- Closes the air channel in the underside of an anodised aluminium 6061 wafer blade.
- Datum: centre of the blade's ring, x towards the wrist.
- The channel, 2.5 mm wide, runs round a 36 mm radius and along the centre line to x = 183.
- It lies in the middle of a recess 8.5 mm wide with a round end. The two corners where the recess's straight run meets its ring have a 1.75 mm radius. Each side has a 1 mm flat seat, then a step 2 mm wide and 0.1 mm deeper for adhesive.
- The seat is 0.5 mm above the blade's underside. From x = 108 the underside drops 2.9 mm to the wrist face. The cover must end flush with both.
- At x = 183 the wrist's O-ring, 2 mm inside and 1 mm thick, seals on the cover round the air inlet.
- Vacuum up to 83 kPa, 80 °C, isopropanol.
- Quantity: 200 a year.

The cover is the blade's own alloy, 6061-T6, so heat does not shear the bond and both can be anodised together.

At 8 mm wide it leaves a 0.25 mm gap on each side. The gap takes the scatter of a laser-cut outline and lets surplus epoxy out. The bond face is one flat plane, which rests dry on the seats while epoxy fills the steps.

It is cut over thickness, bonded, then milled together with the blade, which is how it comes flush. That leaves 0.5 mm under ring and neck and 3.4 mm from x = 108. Across a 2.5 mm channel, 83 kPa bends the thin part with under 2 MPa.

The inlet is a 1.5 mm hole, inside the O-ring's 2 mm. The O-ring is 4 mm across outside, so 2 mm of flat cover remains round it.

CAD program (build123d, mm):

```python
"""Channel cover. Flush with ring and neck, and with the rib."""

from build123d import *

RING_D = 84
BLADE_T = 2.1  # 2.4 over the pads, where 200 mm wafer slots take under 2.5
RIB_X, RIB_W, RIB_R = (108, 214), 24, 3
ROOT_T = 5
RIB_H = ROOT_T - BLADE_T
COVER_W, COVER_T, COVER_R = 8, 0.5, 2
PORT_D = 1.5
INLET_X = 183  # the front screws squeeze the wrist's 2 x 1 O-ring here
PAD_CIRCLE_R = 36
FROM_LEFT = (Align.MIN, Align.CENTER)


def rib_plan():
    with BuildSketch() as plan:
        with Locations((RIB_X[0], 0)):
            RectangleRounded(RIB_X[1] - RIB_X[0], RIB_W, RIB_R, align=FROM_LEFT)
    return plan.sketch


def trunk_plan(width):
    """A band that runs from the inlet along the neck to the ring."""
    with BuildSketch() as plan:
        with Locations(((PAD_CIRCLE_R + INLET_X) / 2, 0)):
            SlotCenterToCenter(INLET_X - PAD_CIRCLE_R, width)
    return plan.sketch


def track_plan(width, blend_r=0):
    """The trunk, and a band round the ring under the pads."""
    with BuildSketch() as plan:
        Circle(PAD_CIRCLE_R + width / 2)
        add(trunk_plan(width))
        if blend_r:
            fillet(plan.vertices().filter_by_position(Axis.X, 0, RING_D / 2), blend_r)
        Circle(PAD_CIRCLE_R - width / 2, mode=Mode.SUBTRACT)
    return plan.sketch


with BuildPart() as cover:
    extrude(track_plan(COVER_W, COVER_R), COVER_T)
    with BuildSketch():
        add(trunk_plan(COVER_W))
        add(rib_plan(), mode=Mode.INTERSECT)
    extrude(amount=-RIB_H)
    with Locations((INLET_X, 0)):
        Hole(PORT_D / 2)

result = cover.part
```
